Between a fan's base and the 14 mm steel tube that carries its head, a part is needed that spreads the tube's load onto the base's flat top, a land 80 mm across. With the middle of the tube's lowest line as datum, two M6 screws with 12 mm heads go down into the base at 22 mm to each side and 15 mm ahead, and a cover leaves room for 40 mm to each side, 45 mm ahead and 11 mm behind. A push on the fan's controls can tip the tube forward with 16 N m; 30,000 a year are needed, for dry rooms.

A round tube cannot stand on a flat base by itself, and 16 N m tries to roll it over. A flat plate welded along both sides of the tube gives it a footing. It is S235 steel, 3 mm thick, stamped, which welds well to the tube.

The plate is 72 mm wide and reaches 24 mm ahead of the tube's axis and 10 mm behind. Tipped forward, it turns about its front edge, 9 mm ahead of the screws, which then share 16,000 / 9 = 1,780 N. The plate bends most across the two 6.6 mm holes, where 58.8 mm of width is left: 16,000 / 88 mm³ = 182 MPa, against a yield of 235.

With the screws 15 mm ahead, their heads clear the tube by 2 mm. The corners are rounded to 4 mm. The plate is not symmetrical, so the welding jig has to fix which way round it lies.

The part in CadQuery (millimetres):

```python
"""Yoke plate. Z = 0 is its underside, 3 mm below the tube's lowest line; -Y is ahead."""

import cadquery as cq

M6_CLEAR = 6.6
YOKE_PLATE, YOKE_PLATE_T = [(-36, -24), (36, -24), (36, 10), (-36, 10)], 3
YOKE_PLATE_R = 4
BOLTS = [(22, -15), (-22, -15)]

plate = (
    cq.Workplane("XY")
    .polyline(YOKE_PLATE)
    .close()
    .extrude(YOKE_PLATE_T)
    .edges("|Z")
    .fillet(YOKE_PLATE_R)
    .faces(">Z")
    .workplane(origin=(0, 0, 0))
    .pushPoints(BOLTS)
    .hole(M6_CLEAR)
)

result = plate
```
